Needed: 200 brackets a year, two per vehicle, each holding a small safety scanner above a shelf at one end of the vehicle. Datum: the vehicle's middle at ground level, y toward that end, z up.

- Scanner: 0.18 kg, base 50 mm square, underside at z = 152, axis at x = 0, y = 339, two M3 threads at x = ±20. A plug hood overhangs behind it to y = 291.
- Shelf: top at z = 106, ending at y = 340; it can be tapped where needed.
- A contact block may fill x = ±63, y beyond 359, z = 105 to 143. It comes off with the cover of that end, before scanner and bracket leave.
- Scanner and bracket leave together toward the end of the vehicle. The shelf screws must be reached from above, under a roof at z = 235.
- Shocks of 5 g from sills; dry indoor air.

The scanner sits 46 mm above the shelf, and its fixing to the shelf must stay reachable. A foot under the scanner would hide its own screws, so the bracket is a Z: the top runs forward under the scanner and the foot runs back.

The two foot screws lie at y = 277, 14 mm behind the plug hood, and a bent key reaches them from above. The top passes over the contact block with 6 mm to spare.

It is one strip of 3 mm 5052 aluminium, 56 mm wide, laser cut, bent twice and drilled. This alloy bends without cracking at the 4 mm inside radius. Tumbling takes off the burrs, and no coating is needed indoors.

At 5 g the scanner pulls with 9 N, 62 mm from the foot screws. Across the two holes there that is about 8 MPa, so the thickness serves stiffness rather than strength.

CAD program (build123d, mm):

```python
"""Scanner bracket. The origin is the brief's datum, but y runs the other way: the vehicle's end lies toward -y."""

import math
from dataclasses import dataclass
from build123d import *

SCANNER_Y = 339
SCANNER_Z = 152
SHELF_Z = 100
SHELF_T = 6
SHELF_TOP = SHELF_Z + SHELF_T
SIDES = (1, -1)  # left and right
ACROSS = Plane.YZ  # sketches in (y, z), thick along +x
PITCH = {2.5: 0.45, 3: 0.5, 4: 0.7, 5: 0.8, 6: 1, 8: 1.25, 10: 1.5}
CLEAR = {2.5: 2.9, 3: 3.4, 4: 4.5, 5: 5.5, 6: 6.6, 8: 9, 10: 11}
HEAD = {2.5: 4.5, 3: 5.5, 4: 7, 5: 8.5, 6: 10, 8: 13, 10: 16}
UP, DOWN = (0, 0, 1), (0, 0, -1)


def contour(points):
    """The corners of a closed outline, as (u, v, middle of the arc that leads there or None).
    A third number breaks that corner: positive a chamfer, negative a radius."""
    out = []
    for k, (u, v, *size) in enumerate(points):
        if not size or not size[0]:
            out.append((u, v, None))
            continue
        here = Vector(u, v)
        a, b = ((Vector(*points[n % len(points)][:2]) - here).normalized() for n in (k - 1, k + 1))
        half = math.radians(a.get_angle(b)) / 2
        leg = size[0] if size[0] > 0 else -size[0] / math.tan(half)
        middle = here + (a + b).normalized() * (-size[0] * (1 / math.sin(half) - 1))
        start, end = here + a * leg, here + b * leg
        out += [(start.X, start.Y, None), (end.X, end.Y, (middle.X, middle.Y) if size[0] < 0 else None)]
    return out


def outline(points, plane=Plane.XY):
    """A sketch of one closed outline."""
    corners = contour(points)
    with BuildSketch(plane) as sketch:
        with BuildLine():
            for (u0, v0, _), (u, v, middle) in zip(corners[-1:] + corners, corners):
                if middle:
                    ThreePointArc((u0, v0), middle, (u, v))
                elif math.hypot(u - u0, v - v0) > 1e-6:
                    Line((u0, v0), (u, v))
        make_face()
    return sketch.sketch


def folded(path, t, r):
    """The section of a sheet: one face follows the path, the metal lies to its left, and each corner has the inside radius r."""
    points = [Vector(*p) for p in path]
    ways = [(b - a).normalized() for a, b in zip(points, points[1:])]
    near, far = [], []
    for p, a, b in zip(points, ways[:1] + ways, ways + ways[-1:]):
        q, left = p + Vector(-a.Y - b.Y, a.X + b.X) * (t / (1 + a.dot(b))), a.cross(b).Z
        bend = abs(left) > 1e-6
        near.append((p.X, p.Y, -(r + t * (left > 0)) * bend))
        far.append((q.X, q.Y, -(r + t * (left < 0)) * bend))
    return near + far[::-1]


def slab(points, plane, t, mode=Mode.ADD):
    """Extrudes an outline along its plane's normal."""
    extrude(outline(points, plane), amount=t, dir=plane.z_dir, mode=mode)


@dataclass(frozen=True)
class Drilling:
    """A hole from a point on a face. depth is at the full diameter; a blind one ends in the drill's point."""

    at: Vector
    along: Vector
    d: float
    depth: float
    tap: float = 0
    thread: float = 0
    fine: float = 0  # pitch, where it isn't the coarse one
    sink: float = 0
    spot: tuple = ()  # counterbore: diameter, depth
    ream: bool = False
    blind: bool = False

    pitch = property(lambda h: h.fine or PITCH[h.tap])

    def moved(self, plane):
        return Drilling(**{**vars(self), "at": plane.from_local_coords(self.at), "along": plane.from_local_coords(self.along) - plane.origin})


def plain(at, along, d, depth, **more):
    return Drilling(Vector(at), Vector(along).normalized(), d, depth, **more)


def clear(at, along, m, depth, sunk=None, spot=0):
    """A clearance hole, countersunk with the head so far under the face, or counterbored so deep."""
    return plain(at, along, CLEAR[m], depth, sink=0 if sunk is None else 2.24 * m + 2 * sunk, spot=(math.ceil(HEAD[m] + 0.4), spot) if spot else ())


def drill(holes):
    """Cuts holes from the piece in work. Threads are plain, at their major diameter."""
    cutters = []
    for h in holes:
        side = [(h.d, -0.6)]
        if h.tap:
            side = [(h.tap, -0.6), (h.tap, h.thread), (h.d, h.thread)] if h.blind else [(h.tap, -0.6)]
        elif h.sink:
            side = [(h.sink, -0.6), (h.sink, 0), (h.d, (h.sink - h.d) / 2)]
        elif h.spot:
            side = [(h.spot[0], -0.6), h.spot, (h.d, h.spot[1])]
        end = [(h.d, h.depth), (0, h.depth + 0.3 * h.d)] if h.blind else [(side[-1][0], h.depth + 0.1), (0, h.depth + 0.1)]
        section = Face(Wire.make_polygon([(d / 2, 0, z) for d, z in [(0, -0.6), *side, *end]]))
        cutters.append(Solid.revolve(section, 360, Axis.Z).moved(Plane(h.at, z_dir=h.along).location))
    if cutters:
        add(cutters, mode=Mode.SUBTRACT)


def scanner_foot(z):
    return [Vector(side * 16, 62 - SCANNER_Y, z) for side in SIDES]


SCANNER_T = 3


def scanner_screws():
    return [clear((side * 20, -SCANNER_Y, SCANNER_Z - SCANNER_T), UP, 3, SCANNER_T) for side in SIDES]


def scanner_foot_screws():
    return [clear(p, DOWN, 5, SCANNER_T) for p in scanner_foot(SHELF_TOP + SCANNER_T)]


web = 40 - SCANNER_Y
with BuildPart() as bracket:
    slab(folded([(-SCANNER_Y - 25, SCANNER_Z - SCANNER_T), (web, SCANNER_Z - SCANNER_T), (web, SHELF_TOP), (web + 32, SHELF_TOP)], SCANNER_T, 4), ACROSS.offset(-28), 56)
    drill(scanner_screws() + scanner_foot_screws())

result = bracket.part
```
